Four of these stand between the electronics tray of a delivery robot and the deck that carries its tower, 6,000 a year in all. The tray's top and the deck's underside are 79 mm apart, and each plate has a 6.6 mm hole for an M6 screw on the post's axis. The posts stand 360 mm apart across the robot and 212 mm along it. Tower and goods weigh about 60 kg, and a guest may pull forward with 80 N at a point 687 mm above the deck's underside. It is dry indoors, and circuit boards stand close by.

The load is small. The weight puts about 150 N on each post, and the pull adds or takes off 80 × 687 / 212 / 2 = 130 N. What matters is four equal lengths and square ends, or the tower leans.

Round 16 mm bar of free-cutting steel suits that: it is faced to 79 mm, then drilled and tapped at both ends on a lathe. The diameter leaves 5 mm of steel round an M6 thread and a broad ring for the plates to sit on. Threads run 17 mm deep in 21 mm holes, so the two holes never meet and the middle stays solid. A 0.5 mm chamfer keeps burrs out of the joint, and zinc plating is enough indoors.

The part in CadQuery (millimetres):

```python
"""Post."""

import cadquery as cq

POST_D = 16
POST_H = 79
M6_TAPPED = 17
M6_DRILLED = 21

result = (
    cq.Workplane("XY")
    .circle(POST_D / 2)
    .extrude(POST_H)
    .faces("|Z")
    .edges()
    .chamfer(0.5)
    .faces("<Z")
    .workplane()
    .cboreHole(5, 6, M6_TAPPED, M6_DRILLED)
    .faces(">Z")
    .workplane()
    .cboreHole(5, 6, M6_TAPPED, M6_DRILLED)
)
```
